Design the bracket that hangs one gripper finger unit under a slide plate. Datum: the unit's vertical joint face, the plate's underside and the middle plane.

- Plate: flat. Two M4 hammer nuts for 6 mm slots (10 × 5.8 mm, 3.1 mm thick) hang from it, 7.6 mm outboard of the joint face and 10.4 mm apart. The bracket must slide onto them sideways. Screw tips reach 6.3 mm down.
- Finger unit: its top edge is 11.5 mm down. Two M3 × 8 screws, 16.4 mm apart and 15.7 mm down, come from outside through 3.4 mm of metal. From 34.1 to 41.5 mm down, two lugs, 17.9 mm apart, reach 4.7 mm inward and centre the unit.
- Ganging: room for an M5 tie screw 1.2 mm inboard and 5.6 mm down, and for 3 mm pins from both sides, 2.5 mm inboard and 26.8 mm down.

Three brackets at 120° must close until their joint faces are 14 mm from the centre. The work pushes outward with 4 N, 77 mm down. Yearly need: 3,000.

The nuts must enter from the side, so the T-slot runs right through. That makes the whole side view one constant section, and an extrusion in 6063-T6 gives it without any slot milling. Pieces are sawn off, milled at both ends to 25.5 mm, tapped and anodised.

The slot is 6.3 mm open and 10.5 mm wide inside, which leaves the nut 0.5 mm for an extrusion that holds ±0.25 mm. Its lips are 2.1 mm deep. The head is 11 mm high and clears the unit's top edge by 0.5 mm.

The leg is 5 mm thick because the M3 screws have 8 − 3.4 = 4.6 mm left for thread. Strength does not decide it: 4 N on a 61 mm lever gives about 3 MPa at the screw holes. At this width and thickness the three brackets meet with their joint faces 12.4 mm from the centre, inside the 14 mm asked.

Below two round shoulders the leg narrows to a 17.5 mm tongue, with 0.2 mm of play to each lug and a chamfered end as lead-in.

CAD program (CadQuery, mm):

```python
"""Bracket: origin in the middle of its top inner edge, x outward, z up. The brief's joint face is at x = LEG_T."""

import cadquery as cq

BRACKET_W = 25.5
BRACKET_H = 42
HEAD_L = 19.2
HEAD_H = 11
HEAD_BEVEL = 4.4
LEG_T = 5
SHOULDER_H = 33.8
SHOULDER_R = 1.5
TONGUE_W = 17.5
TONGUE_CHAMFER = 0.6
PROFILE_R = 0.4
TSLOT_X = 12.6  # T-slot for the M4 hammer nuts of slot 6, 20 mm profile, with a head of 10 x 5.8
TSLOT_OPENING = 6.3  # opening and width leave the nut 0.5, for an extrusion that holds +-0.25
TSLOT_LIP = 2.1
TSLOT_HOOK = 1
TSLOT_RELIEF = 1.3
TSLOT_W = 10.5
TSLOT_SIDE = 5.4
TSLOT_DEPTH = 9.2
TSLOT_FLOOR_R = 3
TIE_D = 5.5  # a tie screw and a pin gang modules side by side
TIE_AT = (3.8, -5.6)
DOWEL_D = 3.3
DOWEL_DEPTH = 7
DOWEL_AT = (LEG_T / 2, -26.8)
LEG_THREAD = 3
LEG_CSK_D = 3.5
HOUSING_DROP = 41.5  # below the plate
NECK_SCREW_Y = 8.2
NECK_SCREW_Z = 25.8
NECK_HOLES = [(side * NECK_SCREW_Y, NECK_SCREW_Z) for side in (-1, 1)]
LEG_HOLES = [(y, z - HOUSING_DROP) for y, z in NECK_HOLES]
SPARE_HOLE = (0, DOWEL_AT[1])


def rounded_outline(corners):
    """A sketch from corners (x, y, radius)."""
    points = [c[:2] for c in corners]
    outline = cq.Sketch().polygon(points + points[:1])
    for x, y, r in corners:
        if r:
            outline = outline.reset().vertices(cq.selectors.NearestToPointSelector((x, y, 0))).fillet(r)
    return outline.reset()


def mirrored(half):
    """Corners of an outline that is symmetric about x = 0, from those of its right half."""
    return half + [(-x, y, r) for x, y, r in reversed(half) if x]


def facing_in(x):
    """A plane at x whose normal points to the gripper's centre; its own x is the piece's -y."""
    return cq.Plane(origin=(x, 0, 0), xDir=(0, -1, 0), normal=(-1, 0, 0))


def bracket_profile():
    """The extruded section, as corners (x, z, radius)."""
    r = PROFILE_R
    lip, hook, wall = TSLOT_OPENING / 2, TSLOT_OPENING / 2 + TSLOT_HOOK, TSLOT_W / 2
    slot = [(lip, 0, r), (lip, -TSLOT_LIP, r), (hook - r / 2, -TSLOT_LIP, r), (hook + r / 2, -TSLOT_RELIEF, r), (wall, -TSLOT_RELIEF, r), (wall, -TSLOT_SIDE, 2 * r), (0, -TSLOT_DEPTH, TSLOT_FLOOR_R)]
    outside = [(0, 0, r), (0, -BRACKET_H, r), (LEG_T, -BRACKET_H, r), (LEG_T, -HEAD_H, r), (HEAD_L - HEAD_BEVEL, -HEAD_H, 2 * r), (HEAD_L, HEAD_BEVEL - HEAD_H, 2 * r), (HEAD_L, 0, r)]
    return outside + [(TSLOT_X + x, z, radius) for x, z, radius in mirrored(slot)]


section = rounded_outline(bracket_profile())
shoulder = rounded_outline([(0, -HEAD_H, 0), (0, -SHOULDER_H, SHOULDER_R), (LEG_T, -SHOULDER_H, SHOULDER_R), (LEG_T, -HEAD_H, 0)])

bracket = cq.Workplane("XZ").workplane(offset=-BRACKET_W / 2).placeSketch(section).extrude(BRACKET_W)

for side in (-1, 1):  # notches leave a tongue between two round shoulders
    plane = cq.Workplane("XZ").workplane(offset=side * TONGUE_W / 2).plane
    notch = (
        cq.Workplane(plane)
        .moveTo(LEG_T / 2, SHOULDER_R - SHOULDER_H - BRACKET_H / 2)
        .rect(2 * LEG_T, BRACKET_H)
        .extrude(side * BRACKET_W)
        .cut(cq.Workplane(plane).placeSketch(shoulder).extrude(side * BRACKET_W))
    )
    bracket = bracket.cut(notch)

# lead-in of the tongue
lead_in = (
    cq.Workplane("YZ")
    .pushPoints([(-TONGUE_W / 2, -BRACKET_H), (TONGUE_W / 2, -BRACKET_H)])
    .polygon(4, 2 * TONGUE_CHAMFER)
    .extrude(LEG_T)
)
bracket = bracket.cut(lead_in)

tie_hole = (
    cq.Workplane("XZ")
    .pushPoints([TIE_AT])
    .circle(TIE_D / 2)
    .extrude(BRACKET_W, both=True)
)
dowel_hole = (
    cq.Workplane("XZ")
    .workplane(offset=BRACKET_W / 2 - DOWEL_DEPTH)
    .pushPoints([DOWEL_AT])
    .circle(DOWEL_D / 2)
    .extrude(DOWEL_DEPTH)
)
bracket = bracket.cut(tie_hole).cut(dowel_hole).cut(dowel_hole.mirror("XZ"))

for face, holes in ((cq.Plane.named("YZ", origin=(LEG_T, 0, 0)), LEG_HOLES), (facing_in(0), [SPARE_HOLE])):
    bracket = (
        bracket.copyWorkplane(cq.Workplane(face))
        .pushPoints(holes)
        .cskHole(LEG_THREAD, LEG_CSK_D, 90, depth=LEG_T)
    )

result = bracket
```
